This bar carries up to 17 N m, in the plane of its width, from a powered knee joint to a cuff on a child's lower leg. Measured down from the knee axis, it is clamped in a seat 19.3 mm wide from 36 to 65 mm, with M4 screws at 47.5 and 58.5 mm; it then slides by hand into two tunnels, 19.6 x 5.6 mm and 38 mm long, centred at 146 and 203 mm and set 6.5 mm nearer the leg. Spring catches, 5.8 mm across at 135 mm and 4.8 mm at 192 mm, drop 1.9 mm into its outer face and must rise by themselves as it enters. Other parts block its way from 250 mm, and 20 bars are needed a year.

The seat and tunnels point to a flat bar of 19 x 5 mm. In 6061-T6 the weakest section, at a 6 mm hole, sees at most 17,000/291 = 58 MPa, so a stronger alloy gains nothing, and 6061 bends more readily. The blank is cut flat and then bent.

The 6.5 mm step has to fit between the seat, which ends at 65 mm, and the first tunnel, which starts at 127 mm. Two 15 deg bends of 20 mm inside radius do it from 80 to 110 mm and leave straight bar at both ends.

The catch holes are 6 mm at 135 mm and 5 mm at 192 mm. On the way in, the 5 mm hole passes the upper catch first, and that catch is 5.8 mm, so it rides over. A 20 deg ramp, 2.5 mm deep, is milled on the leading end. It starts below the catches' 1.9 mm reach and lifts them. The bar ends at 240 mm with a slight arch.

CAD program (build123d, mm):

```python
"""Shank upright."""

from math import cos, radians, sin, tan
from build123d import *

CLEAR = {2.5: 2.9, 3: 3.4, 4: 4.5, 5: 5.5}
SHANK_SCREWS = (-47.5, -58.5)
BAR_W = 19
BAR_T = 5
BAR_ARCH = 2.5
JOGGLE, JOGGLE_ANGLE, JOGGLE_R, JOGGLE_AT = 6.5, 15, 20, 80
SHANK_BAR = (37, 240)
RAMP_DEPTH, RAMP_ANGLE = 2.5, 20  # the end lifts the catches as it slides in
CATCH_HOLES = (6, 5)  # the catch nearer the knee is the wider, and rides over the other's hole
SHANK_BLOCKS = (-146, -203)
CATCH_Y = 11


def polar(radius, angle, centre=(0, 0)):
    return (centre[0] + radius * cos(radians(angle)), centre[1] + radius * sin(radians(angle)))


def strip(moves, thickness):
    """The side view of a bent strip that starts along +x; moves: (straight, bend angle upward, inside radius)."""
    at, heading, under, over = Vector(0, thickness / 2), 0, [], []
    side = lambda point, angle, way: point + Vector(*polar(way * thickness / 2, angle + 90))
    for run, angle, radius in moves:
        if run:
            end = at + Vector(*polar(run, heading))
            for edges, way in ((under, -1), (over, 1)):
                edges.append(Edge.make_line(side(at, heading, way), side(end, heading, way)))
            at = end
        if angle:
            arm = (radius + thickness / 2) * (1 if angle > 0 else -1)
            centre = at + Vector(*polar(arm, heading + 90))
            spots = [(centre + Vector(*polar(arm, a - 90)), a) for a in (heading, heading + angle / 2, heading + angle)]
            for edges, way in ((under, -1), (over, 1)):
                edges.append(Edge.make_three_point_arc(*[side(p, a, way) for p, a in spots]))
            at, heading = spots[-1]
    ends = [Edge.make_line((0, 0), (0, thickness)), Edge.make_line(side(at, heading, -1), side(at, heading, 1))]
    return Face(Wire(under + over + ends))


def joggle(start, end, at, depth, angle, radius, thickness):
    """The moves of a strip that steps down by depth."""
    arm = 2 * radius + thickness
    slope = (depth - arm * (1 - cos(radians(angle)))) / sin(radians(angle))
    rest = end - at - arm * sin(radians(angle)) - slope * cos(radians(angle))
    return [(at - start, -angle, radius), (slope, angle, radius), (rest, 0, 0)]


def upright_moves(start, end):
    return joggle(start, end, JOGGLE_AT, JOGGLE, JOGGLE_ANGLE, JOGGLE_R, BAR_T)


def upright_outline(start, end):
    with BuildSketch() as outline:
        with BuildLine():
            Polyline((BAR_W / 2, end - BAR_ARCH), (BAR_W / 2, start), (-BAR_W / 2, start), (-BAR_W / 2, end - BAR_ARCH))
            ThreePointArc((-BAR_W / 2, end - BAR_ARCH), (0, end), (BAR_W / 2, end - BAR_ARCH))
        make_face()
        fillet(outline.vertices(), 1.5)
    return outline.sketch


def upright(start, end, screws, screw_d, catches):
    with BuildPart() as bar:
        extrude(Plane.YZ * Pos(start, 0) * strip(upright_moves(start, end), BAR_T), amount=BAR_W / 2, both=True)
        extrude(upright_outline(start, end), amount=20, both=True, mode=Mode.INTERSECT)
        with Locations(*[(0, y) for y in screws]):
            Hole(screw_d / 2)
        for y, diameter in zip(catches, CATCH_HOLES):
            with Locations((0, y)):
                Hole(diameter / 2)
        with BuildSketch(Plane.YZ):
            with Locations((end, BAR_T - JOGGLE)):
                Polygon((0, 0), (-RAMP_DEPTH / tan(radians(RAMP_ANGLE)), 0), (0, -RAMP_DEPTH), align=None)
        extrude(amount=BAR_W, both=True, mode=Mode.SUBTRACT)
    return bar.part


SHANK_CATCHES = [-y - CATCH_Y for y in SHANK_BLOCKS]

result = upright(*SHANK_BAR, [-y for y in SHANK_SCREWS], CLEAR[4], SHANK_CATCHES)
```
